Each disc brush of a ride-on scrubber hangs on a hub under its gearmotor. Datum: the brush's upper face; heights upward.

- Motor shaft: 20 mm, 6 x 6 x 28 mm key, shoulder at 48 mm, end at 10.5 mm with an M8 thread.
- Brush: bore 60.4 mm, 24 mm deep. Sprung beads narrow it to 58.8 mm between 4 and 6.2 mm below the datum, and slope back to the full bore at 1 and 7 mm below it. It must push on and pull off by hand.
- The brush has three 10.6 mm holes, 14 mm deep, on a 46 mm radius, to take the torque.
- Solution drips into a trough in the brush from 60 mm radius outward; keep that open.
- Torque 16 N m steady, 40 N m peak; about 30 kg of thrust.
- Always wet with detergent. 800 a year.

A round part that lives in detergent and must not rust onto its shaft: I turn it from 6061-T6 bar, from both ends. The alloy doesn't rust, but wet against a steel shaft it corrodes and can still seize, so the shaft gets a coat of waterproof grease before the hub goes on.

The neck is 44 mm across and grips the shaft over 38 mm. At 40 N m the key presses with 4,000 N on about 22 x 2.5 mm, or 73 MPa, which the alloy bears. The keyway is broached. The bore ends in a recess 36 mm across, where a screw and a wide washer pull the hub against the shaft's shoulder.

The flange is 114 mm across and 10 mm thick. It backs the brush, carries three pressed-in 10 mm pins and stops 3 mm short of the trough. Each pin takes 40 / 0.046 / 3 = 290 N.

Below it a 60 mm spigot, 20 mm long, centres the brush. Its groove, 1 mm deep and 7 mm wide, lets the beads relax. They only hold the brush up; the pins drive it. The spigot's lower edge is chamfered so the brush finds its way on.

CAD program (CadQuery, mm):

```python
"""Brush hub. Keyed to the spindle; the brush snaps into the groove of its spigot.

z points up; the datum, the brush's upper face, lies at z = 102.
"""

import cadquery as cq

SHAFT_D = 20
KEY = 6
KEY_TOP = 12.8
HUB_TOP = 150
HUB_FLOOR = 112
HUB_FLANGE = 102
HUB_SPIGOT = 60
HUB_GROOVE = 7
DRIVE_PIN_R = 46

spigot, foot = HUB_SPIGOT / 2, HUB_FLANGE - 20
hub = (
    cq.Workplane("XZ")
    .moveTo(18, foot)
    .lineTo(spigot - 2, foot)
    .lineTo(spigot, foot + 4)
    .lineTo(spigot, HUB_FLANGE - HUB_GROOVE)
    .lineTo(spigot - 1, HUB_FLANGE - HUB_GROOVE)
    .lineTo(spigot - 1, HUB_FLANGE)
    .lineTo(56, HUB_FLANGE)
    .lineTo(57, HUB_FLANGE + 1)
    .lineTo(57, HUB_FLOOR - 1)
    .lineTo(56, HUB_FLOOR)
    .lineTo(22 + 3, HUB_FLOOR)
    .tangentArcPoint((22, HUB_FLOOR + 3), relative=False)
    .lineTo(22, HUB_TOP - 1)
    .lineTo(21, HUB_TOP)
    .lineTo(SHAFT_D / 2 + 0.5, HUB_TOP)
    .lineTo(SHAFT_D / 2, HUB_TOP - 0.5)
    .lineTo(SHAFT_D / 2, HUB_FLOOR)
    .lineTo(18, HUB_FLOOR)
    .close()
    .revolve(360, (0, 0, 0), (0, 1, 0))
)

keyway = cq.Workplane("XY", origin=(0, 0, HUB_FLOOR)).box(
    KEY_TOP, KEY, HUB_TOP - HUB_FLOOR, centered=(False, True, False)
)
drive_pins = (
    cq.Workplane("XY", origin=(0, 0, HUB_FLANGE))
    .polarArray(DRIVE_PIN_R, 60, 360, 3)
    .circle(10 / 2)
    .extrude(HUB_FLOOR - HUB_FLANGE)
)

result = hub.cut(keyway).cut(drive_pins)
```
